In an evaporator, two thin blades swing on shafts inside the vacuum: one covers the wafer, the other the window. The same hub should serve both, so we need 80 a year.

Each blade is 1 mm 304 sheet with a 6.2 mm hole, and stays on its hub for good. Each shaft is 6 mm in diameter (5.98 on the wafer's side) with a flat 2.5 mm from its axis. On the wafer's side the flat runs from 2 to 10 mm above the blade's upper face. The hub must come off the shaft for cleaning with one small key.

The wafer's blade weighs 0.1 kg, reaches 170 mm from the shaft and is driven with up to 0.6 N m. Play at the shaft may let its tip drop 0.5 mm at most. Metal vapour settles on everything. Nothing may stand out from the hub and catch.

Droop decides the length. A reamed 6 mm bore has 0.02 mm of play on the 5.98 shaft, so a 12 mm hub lets the tip fall 0.02 × 170/12 = 0.3 mm. A hub half as long would let it fall 0.6.

I turn it from 304 bar, which welds to the blade and suits the vacuum. One M4 thread enters from the side 6 mm up, in the middle of the shaft's flat, for a set screw that bears on the flat and stops the hub turning.

The outside is 16 mm across. An M4 × 5 screw on the flat then ends 7.5 mm from the axis, half a millimetre under the surface, so nothing stands out. The free end is chamfered 0.5 mm at rim and bore; the end that is welded to the blade stays square.

The part in OpenSCAD (millimetres):

```openscad
// Shutter hub.

$fn = 96;

eps = 0.01;

hub_d = 16;
hub_bore = 6;
hub_height = 12;
hub_chamfer = 0.5;
screw_bore = 4;
screw_z = 6;

module blade_hub() {
    r = hub_d / 2;
    ri = hub_bore / 2;
    h = hub_height;
    c = hub_chamfer;

    difference() {
        rotate_extrude()
            polygon([
                [ri, 0], [r, 0],
                [r, h - c], [r - c, h],
                [ri + c, h], [ri, h - c]
            ]);

        translate([0, 0, screw_z])
            rotate([0, 90, 0])
                cylinder(d = screw_bore, h = r + eps);
    }
}

blade_hub();
```
